- Needed: one panel per machine, 20 a year.
- It closes the upper bay of a welded tube side frame and carries the machine's rating plate.
- The bay is 806.9 mm long between the posts and 418.2 mm high between the rails. All four tubes are steel, with 6.35 mm walls.
- Datum: the bay's lower front corner. The rating plate's middle is 412 mm along and 212 mm up.
- The rating plate is 0.9 mm thick and held by four M3 × 5 screws at 128 × 82 mm. They must go in from the front, with nobody holding nuts behind.
- Someone may lean on it. Otherwise it is unloaded.

A plain rectangle closes the bay, 804.9 × 416.2 mm, laser-cut from S235 so that it can be welded to the posts at both ends. A welded frame can easily come out a millimetre small, and a panel of the bay's full 806.9 × 418.2 mm, with no play at any edge, might then not go in. So it is 2 mm smaller each way, which leaves 1 mm at each edge; the welds bridge that at the posts. The holes are placed from the bay's corner, not from the panel's.

The small screws set the thickness. With no nuts behind, the panel itself has to hold the M3 threads. At 3.04 mm it gives six turns of the 0.5 mm pitch; a 1.5 mm sheet would give only three. The M3 × 5 screws pass the 0.9 mm plate and use the full depth.

At this thickness the panel weighs about 8 kg, so one person can hold it in place for tacking. The four holes are cut in the same laser job, at 128 × 82 mm around the rating plate's middle, then tapped. There are no folds or ribs, because the sheet is stiff enough between its two welded ends, even with the long edges free: someone leaning on the middle with 500 N bends it about 7 mm, at 78 N/mm², a third of the yield strength of S235.

CAD program (build123d, mm):

```python
"""Rating infill.

The origin is at the middle of the length and of the thickness, at the height of the bay's lower edge.
y runs to the rear and z up, so the bay's lower front corner is at y = -403.45, z = 0.
The rating plate lies on the -x face.
"""

from build123d import *

X = Vector(1, 0, 0)
Y = Vector(0, 1, 0)


def grid(xs, ys, zs):
    """Every point with one of these x, y and z; each is a number or several."""
    xs, ys, zs = (v if isinstance(v, (list, tuple)) else [v] for v in (xs, ys, zs))
    return [(x, y, z) for x in xs for y in ys for z in zs]


def span(size, middle=0):
    return (middle - size / 2, middle + size / 2)


BED_TOP = 250
WAY_T = 25.4
DECK_Z = BED_TOP - WAY_T
TUBE_H = 82.55
COLUMN_Y = (342, 1314)
COLUMN_MID = sum(COLUMN_Y) / 2
BAY_L = COLUMN_Y[1] - COLUMN_Y[0] - 2 * TUBE_H
ARM_TOP = 1432
ARM_UNDER = ARM_TOP - TUBE_H
COLUMN_FOOT_T = 25.4
COLUMN_Z = DECK_Z + COLUMN_FOOT_T
MID_RAIL_Z = 890
INFILL_T = 3.04
INFILL_GAP = 1  # left at each edge, as a welded frame can come out a millimetre small
INFILL_Z = ((COLUMN_Z + TUBE_H, MID_RAIL_Z - TUBE_H / 2), (MID_RAIL_Z + TUBE_H / 2, ARM_UNDER))
RATING_PLATE = (142, 96)
RATING_AT = (837, 1143)
RATING_SCREWS = grid(span(RATING_PLATE[0] - 14), span(RATING_PLATE[1] - 14), 0)


def facing(point, way, across=None):
    """A place whose z points along way."""
    return Plane(origin=point, z_dir=way, x_dir=across or (Y if abs(way.X) > 0.9 else X)).location


def moved(place, points):
    return [tuple((place * Pos(p)).position) for p in points]


def block(xs, ys, zs, mode=Mode.ADD):
    with Locations((min(xs), min(ys), min(zs))):
        Box(*(abs(b - a) for a, b in (xs, ys, zs)), align=Align.MIN, mode=mode)


def boss(points, way, d, length, mode=Mode.ADD):
    with Locations(*[facing(p, way) for p in points]):
        Cylinder(d / 2, length, align=(Align.CENTER, Align.CENTER, Align.MIN), mode=mode)


def drill(points, face, d, depth):
    """Holes into the face that looks along face."""
    boss(points, -face, d, depth, Mode.SUBTRACT)


with BuildPart() as panel:
    block(span(INFILL_T), span(BAY_L - 2 * INFILL_GAP), (INFILL_GAP, INFILL_Z[1][1] - INFILL_Z[1][0] - INFILL_GAP))
    drill(moved(facing((INFILL_T / 2, RATING_AT[0] - COLUMN_MID, RATING_AT[1] - INFILL_Z[1][0]), X), RATING_SCREWS), X, 3, INFILL_T)

result = panel.part
```
